In a robot's wrist, two small motors each drive a toothed belt. This part mounts one motor and lets its belt be tightened. Datum: the motor's axis, x toward the driven pulley.
- It lies on the floor of an aluminium recess, across an opening 74 mm wide. M5 threads stand at x 10 and 30, y ±46.
- The recess ends behind the motor in an arc of 68 mm radius, centred at x 27.5.
- The motor hangs below, its flange against this part: 60 mm square, spigot 50 mm, four 5.5 mm holes on a 70 mm circle, on the diagonals. Its screws come from the motor's side.
- The belt's lower edge runs 14 mm above the floor and pulls with up to 400 N.
- At least 1 mm of adjustment each way.
- 200 a year.

With screws coming up from the motor, the plate itself must hold the threads. Steel 6 mm thick gives M5 a little more than one diameter of thread, and with the mounting screws' heads on top it reaches 11 mm, still under the belt.

The blank is laser-cut. The 50 mm seat and the four threads are then machined together, so that the motor stands true to its screws.

Four slots, 9.5 by 5.5 mm, let the plate slide 2 mm each way. They sit in two ears on the pulley side, where the recess is wide. Behind the motor the plate narrows to 64 mm to fit the round end. Even so, its back corners meet the wall after 1.3 mm, which still covers the 1 mm asked for. Four M5 screws at about 5 kN each hold 4 × 5 × 0.15 = 3 kN by friction, far over the belt's 400 N.

CAD program (CadQuery, mm):

```python
"""Motor plate."""

import cadquery as cq

CLEAR = {5: 5.5}
SPIGOT, CIRCLE, M = 50, 70, 5  # J5 motor: spigot, screw circle, thread
PLATE_POINTS = [(10, -46), (10, 46), (30, -46), (30, 46)]
MOTOR_PLATE = [(-32, -32), (3, -57), (42, -57), (42, 57), (3, 57), (-32, 32)]
MOTOR_PLATE_R, MOTOR_PLATE_T, TENSION = 6, 6, 4

plate = (
    cq.Workplane("XY")
    .polyline(MOTOR_PLATE)
    .close()
    .extrude(MOTOR_PLATE_T)
    .edges("|Z")
    .fillet(MOTOR_PLATE_R)
)

# Slots for the belt tension
plate = plate.cut(
    cq.Workplane("XY")
    .pushPoints(PLATE_POINTS)
    .slot2D(CLEAR[5] + TENSION, CLEAR[5])
    .extrude(MOTOR_PLATE_T)
)

# Motor spigot and its tapped holes
plate = plate.cut(cq.Workplane("XY").circle(SPIGOT / 2).extrude(MOTOR_PLATE_T))
plate = plate.cut(
    cq.Workplane("XY")
    .polarArray(CIRCLE / 2, 45, 360, 4)
    .circle(M / 2)
    .extrude(MOTOR_PLATE_T)
)

result = plate
```
